Two of these hold the shape of a light aeroplane's fin between its more heavily loaded ribs, 156 mm apart, under a 0.1 mm film that is ironed on. Taking the axis of the 20 mm fin spar as datum, the symmetric section is 39 mm thick there, about 17 mm at the nose strip 95 mm ahead, and 28 mm at the rudder's hinge spar 121 mm behind. Each carries about 7 N of side load at 15 m/s, air must pass from bay to bay as the aircraft climbs to 6 km, mass at the tail has to be balanced in the nose, and four are needed a year.

Seven newtons is little for a braced rib, so mass decides. Rigid foam 6 mm thick gives the film an edge wide enough to stick to, which a thinner sheet of a denser material would not. The outline is flat, so a laser cuts it whole.

The rib is 216 mm long and fits between nose strip and hinge spar. A 20.3 mm hole slides over the spar and leaves a thin gap for adhesive.

Two windows lighten it: one 72 mm long ahead of the spar and one 97 mm long behind. Two diagonals 6 mm wide divide the front one into three triangles, and three divide the rear one into four. The triangles leave about 3.5 mm or more along both edges, and their corners are rounded to 2.5 mm so that the foam doesn't tear there. About 6 mm of foam stays round the spar's hole at front and back to carry the side load into it. The windows also let the air through in a climb. The contour is 0.03 mm under size for the film's adhesive.

Without the diagonals, the edges beside the windows would be too weak. Nearly half of the side load, about 3 N, arises ahead of the front window's middle, so each edge of about 4 x 6 mm would take 1.5 N across a gap of 72 mm. That would bend its ends with 1.5 x 36 = 54 N mm; over a section modulus of 6 x 4² / 6 = 16 mm³ this is 3.4 MPa, and light rigid foam breaks at 1 to 2 MPa. The diagonals take the 3 N as push and pull instead: the flattest one in the front window, at 33 degrees, carries 3 / sin 33° = 5.5 N on 36 mm², or 0.15 MPa. The longest edge left free, about 60 mm, then bends only under the air load on itself, at most 2 N: 2 x 60 / 12 = 10 N mm, or 0.6 MPa. The diagonals add about 7 cm³ of foam, less than 1 g a rib.

The model, in build123d:

```python
"""Lower fin rib."""

import math
from collections import namedtuple
from build123d import *

Panel = namedtuple("Panel", "foil nose root tip length")  # section, y of the leading edge, chord at both ends, length along x
Tube = namedtuple("Tube", "d bore")
Flap = namedtuple("Flap", "panel chord length hinges")
GLUE = 0.1  # bond line between faces, and round what is set in a drilled hole
FIT, PLAY = 0.2, 0.3  # on the diameter: between a tube and a machined piece, and in a printed or laser-cut seat
IRONED = 0.03  # frame below the contour, for the film's adhesive
TAIL_HALF = [(100, 0, 0), (44, 5.2, 250), (20, 5.2, 180), (6, 3.6, 25), (0, 1.3, 1.6)]  # symmetric, 10% thick
TAIL_FOIL = TAIL_HALF + [(u, -v, r) for u, v, r in reversed(TAIL_HALF)]
EDGE_CUT, EDGE_STRIP = 7, 28  # blunt trailing edge and front of its strip, ahead of the section's point
FOAM_RIB = 6
PLY_RIB = 3
RIB_STRUT, RIB_BAY = 6, 33  # the width of the diagonals, and about the run of each
FIN = Panel(TAIL_FOIL, 105, 376, 376, 940)
FIN_SPAR = Tube(20, 18)
TAIL_WEB = 4
NOSE_STRIP = 10
TAIL_VENT, FIN_PEG, FIN_PEG_Y = 3, 6, -102  # the end ribs let the tips breathe; a peg sets the fin square to the boom
TAIL_LEAD_Y = -25
RUDDER = Flap(FIN, 143, 936, (-400, -110, 110, 400))
HINGE_GAP = 2
HINGE_SPAR = 5
SERVO_MID = 9.25
SERVO_Y = 64
WELL_AT = (-19, SERVO_Y + SERVO_MID)
WELL_REACH = 56
PLUG_WAY = (16, 10)  # through the rib
AHEAD = (Align.MIN, Align.CENTER)
FAR = 1000


def chord(panel, x):
    return panel.root + (panel.tip - panel.root) * x / panel.length


def spot(panel, x, u, v=0):
    """The point at x that lies u per cent of the chord behind the nose and v above the spar."""
    return Vector(x, panel.nose - u * chord(panel, x) / 100, v * chord(panel, x) / 100)


def corners(panel, x, off=0):
    """The section's corners as (y, z), moved outward by off."""
    points = [Vector(*tuple(spot(panel, x, u, v))[1:]) for u, v, _ in panel.foil]
    normals = [Vector(a.Y - b.Y, b.X - a.X).normalized() for a, b in zip(points, points[1:])]
    return [p + (m + n) * (off / (1 + m.dot(n))) for p, m, n in zip(points, normals[:1] + normals, normals + normals[-1:])]


def curve(panel, x, off, start, end):
    """The flats and arcs of a section between two of its places."""
    points = corners(panel, x, off)
    ways = [(b - a).normalized() for a, b in zip(points, points[1:])]
    last, finish = (points[k] + (points[k + 1] - points[k]) * share + ways[k] * more for k, share, more in (start, end))
    edges = []
    for k in range(start[0] + 1, end[0] + 1):
        reach = (panel.foil[k][2] * panel.tip / 100 + off) * math.tan(math.radians(ways[k - 1].get_angle(ways[k])) / 2)
        a, b = points[k] - ways[k - 1] * reach, points[k] + ways[k] * reach
        edges += [Edge.make_line(last, a), Edge.make_tangent_arc(a, ways[k - 1], b)]
        last = b
    return edges + [Edge.make_line(last, finish)]


def section(panel, x=0, off=0):
    cut = EDGE_CUT + 10 * max(-off, 0)
    edges = curve(panel, x, off, (0, 0, cut), (len(panel.foil) - 2, 1, -cut))
    return Face(Wire(edges + [Edge.make_line(edges[-1] @ 1, edges[0] @ 0)]))


def heights(panel, x, y):
    """Bottom and top of the section at y."""
    points = corners(panel, x)
    found = [a.Y + (b.Y - a.Y) * (y - a.X) / (b.X - a.X) for a, b in zip(points, points[1:]) if min(a.X, b.X) <= y < max(a.X, b.X)]
    return min(found), max(found)


def sweep_angle(panel):
    return math.atan((panel.root - panel.tip) / panel.length)


def slopes(panel):
    """How the bottom falls and the top rises ahead of the trailing edge, square to it."""
    (u0, v0, _), (u1, v1, _), (u2, v2, _) = panel.foil[0], panel.foil[1], panel.foil[-2]
    return tuple(rise / math.cos(sweep_angle(panel)) for rise in ((v0 - v2) / (u0 - u2), (v1 - v0) / (u0 - u1)))


def edge_frame(panel, x):
    """On the section's point, with x along the trailing edge."""
    a, b = (spot(panel, s, *panel.foil[0][:2]) for s in (x, x + 1))
    return Plane(a, x_dir=b - a, z_dir=(b - a).cross(Vector(0, 1, 0))).location


def ahead_of_edge(panel, x, distance):
    return spot(panel, x, 100).Y + distance / math.cos(sweep_angle(panel))


def hinge_offset(flap):
    low, high = slopes(flap.panel)
    return Pos(0, flap.chord, flap.chord * (high - low) / 2)


def flap_frame(flap, x):
    """On the hinge line where it crosses x."""
    return edge_frame(flap.panel, x + flap.chord * math.sin(sweep_angle(flap.panel))) * hinge_offset(flap)


def linkage_frame(flap, rib_x):
    """On the hinge line, in the plane of the horn whose servo sits beside the rib at rib_x."""
    hinge = flap_frame(flap, rib_x)
    seat = (hinge * Pos(0, WELL_AT[1])).position.X
    return hinge * Pos((rib_x + PLY_RIB / 2 + GLUE - seat) / math.cos(sweep_angle(flap.panel)) + WELL_REACH, 0)


def windows(panel, x, front, back, web):
    """Triangular windows in a row, between diagonals that carry the side load."""
    count, half = max(round((front - back) / RIB_BAY), 1), RIB_STRUT / 2
    pitch = (front - back + RIB_STRUT) / count
    stations = [front + half - k * pitch for k in range(count + 1)]
    nodes = []  # where the diagonals' middles meet the edges, at the bottom and the top by turns
    for k, y in enumerate(stations[:1] + stations + stations[-1:]):
        bottom, top = heights(panel, x, y)
        nodes.append((y, top - web + half if k % 2 else bottom + web - half))
    with BuildSketch() as sketch:
        for k in range(count + 1):
            triangle = Polygon(*nodes[k:k + 3][::1 if k % 2 else -1], align=None, mode=Mode.PRIVATE)
            add(offset(triangle, -half, mode=Mode.PRIVATE))
        fillet(sketch.vertices(), 2.5)
    return sketch.sketch


def servo_cutout(flap, x):
    """Where the servo's plug passes the rib."""
    middle = (linkage_frame(flap, x) * Pos(-WELL_REACH, WELL_AT[1])).position
    return middle.Y, middle.Z, *PLUG_WAY


def spar_front(flap):
    """y of a tail surface's hinge spar, where the ribs end."""
    return ahead_of_edge(flap.panel, 0, flap.chord + HINGE_GAP + HINGE_SPAR + IRONED)


flap = RUDDER
t = FOAM_RIB
spar = FIN_SPAR
full = False
servo = False
closed = False
peg = False

panel = flap.panel
rear = ahead_of_edge(panel, 0, EDGE_STRIP + IRONED) if full else spar_front(flap)
with BuildPart() as rib:
    with BuildSketch(Plane.YZ):
        add(section(panel, 0, -IRONED))
        with Locations((rear, 0)):
            Rectangle(panel.nose - NOSE_STRIP - IRONED - rear, FAR, align=AHEAD, mode=Mode.INTERSECT)
        Circle((spar.d + PLAY) / 2, mode=Mode.SUBTRACT)
        if not closed:
            add(windows(panel, 0, panel.nose - NOSE_STRIP - 7, 16, TAIL_WEB), mode=Mode.SUBTRACT)
        if servo:
            y, z, w, h = servo_cutout(flap, 0)
            with Locations((y, z)):
                Rectangle(w, h, mode=Mode.SUBTRACT)
        elif closed:
            with Locations((TAIL_LEAD_Y, 0)):
                Circle(TAIL_VENT / 2, mode=Mode.SUBTRACT)
        else:
            add(windows(panel, 0, -16, FIN_PEG_Y + 2 * FIN_PEG if peg else spar_front(flap) + 8, TAIL_WEB), mode=Mode.SUBTRACT)
        if peg:
            with Locations((FIN_PEG_Y, 0)):
                Circle((FIN_PEG + FIT) / 2, mode=Mode.SUBTRACT)
    extrude(amount=t / 2, both=True)

result = rib.part
```
